Users must be able to read the bore, stroke and pressure range on a small air cylinder after it has been bolted into a machine. The port side has a free flat for this, a strip of anodised aluminium 6.3 mm wide and 40 mm long, with a rounded edge on one side and a slot on the other. Greasy fingers and wiping are normal, and the surface may reach 70 °C. Around 30,000 are needed yearly.

Polyester film with its own adhesive stands grease and wiping and needs no holes in the cylinder. It is printed flat and cut on a steel-rule die, a cheap tool for a plain outline.

The label is 27 × 5.4 mm. That leaves 0.9 mm in all across the 6.3 mm strip, enough to place it by hand without an edge hanging over the slot or the rounding, where it would start to peel. The corners have a 0.5 mm radius for the same reason. At 0.1 mm thick it hardly stands up from the surface, so a cloth does not catch on it.

CAD program (build123d, mm):

```python
"""Label."""

from build123d import *

LABEL_L = 27
LABEL_W = 5.4
LABEL_T = 0.1
LABEL_R = 0.5

with BuildPart() as label:
    with BuildSketch():
        RectangleRounded(LABEL_L, LABEL_W, LABEL_R)
    extrude(amount=LABEL_T)

result = label.part
```
